One small block serves in two places of a robotic finger: as the base of a fork, and as the seat of a fingertip. Both times it ties two side plates together, whose inner faces lie at y −10 and 11.

Datum: the finger's centre line is z, and z 0 is the side toward the hub or tip. That neighbour has a round end, 15.36 mm across, reaching to z 0.6, with M2 threads at (±3.8, ±4.5); the tip has only two, diagonally opposite. On the hub's end also sits an M3 cap screw, head 5.5 mm, on a 7 × 1 mm washer.

The side plates are held by M2 screws along y, at x ±7.6, z 2.1. On the far side a drive swings past, at z 5.2 over the hub and at z 4.4 behind a finger's tip; behind the thumb's tip a drive's end stands at z 4.2.

The joint puts 0.7 N m through the block about y, or about z. Dry, indoors; 640 a year.

Using one block for both places halves the kinds to make and stock, and only leaves some holes unused at the tip.

It is 6061-T6, milled from flat bar: 19.6 × 21 mm and 4.2 mm thick, which fills the space up to the thumb's drive and stays 0.2 mm short of the swinging one. A recess of 15.4 mm, 0.6 mm deep, centres it on the round end, so the screws only clamp. About y, 0.7 N m over their 7.6 mm spacing pulls 92 N, which two M2 screws share on the hub and one takes at the tip.

Their heads sink 2 mm and leave 1.6 mm beneath. The middle is stepped, 7.4 mm for the washer and 5.8 mm for the screw's head.

The two long holes are 2.2 mm and go right through, drilled in a jig because they are long and close to the surface. The thinnest place is there: 0.4 mm between hole and recess.

CAD program (FreeCAD, mm):

```python
"""Cross block. Between two cheeks: the base of a yoke on its hub, or the seat of a fingertip."""

import FreeCAD as App
import Part
from FreeCAD import Vector

WIDTH = 27.5
DEPTH = 19.6
REBATE, DRIVEN_SEAT, IDLE_SEAT = 4.2, 11, -10
SCREW_Y = 7.6
END_PLAY = 0.1
HUB_SCREW_BORE = 5.8
WASHER_D = 7
WASHER_T = 1
WASHER_ROOM = WASHER_D + 0.4
HUB_D = 15.4
PILOT = 0.6
HUB_SCREWS = [(x, y) for x in (-3.8, 3.8) for y in (-4.5, 4.5)]
METRIC = {1.6: (0.35, 1.8, 3, 1.5), 2: (0.4, 2.2, 3.8, 1.5), 3: (0.5, 3.4, 5.5, 2.5), 6: (1, 6.6, 10, 5)}
COUNTERBORE = 4
HEAD_H = 2
Y = Vector(0, 1, 0)


def disc(d, z0, z1, x=0, y=0):
    return Part.makeCylinder(d / 2, z1 - z0, Vector(x, y, z0))


def drill(d, at, along, depth):
    return Part.makeCylinder(d / 2, depth, at, along)


p = Part.makeBox(DEPTH, DRIVEN_SEAT - IDLE_SEAT, REBATE, Vector(-DEPTH / 2, IDLE_SEAT, 0))
p = p.cut(disc(HUB_D, 0, PILOT))
p = p.cut(disc(WASHER_ROOM, 0, PILOT + WASHER_T + 2 * END_PLAY))
p = p.cut(disc(HUB_SCREW_BORE, 0, REBATE))
for x, y in HUB_SCREWS:
    p = p.cut(disc(METRIC[2][1], 0, REBATE, x, y))
    p = p.cut(disc(COUNTERBORE, REBATE - HEAD_H, REBATE, x, y))
for x in (-SCREW_Y, SCREW_Y):
    p = p.cut(drill(METRIC[2][1], Vector(x, IDLE_SEAT, REBATE / 2), Y, WIDTH))

result = p.removeSplitter()
Part.show(result)
```
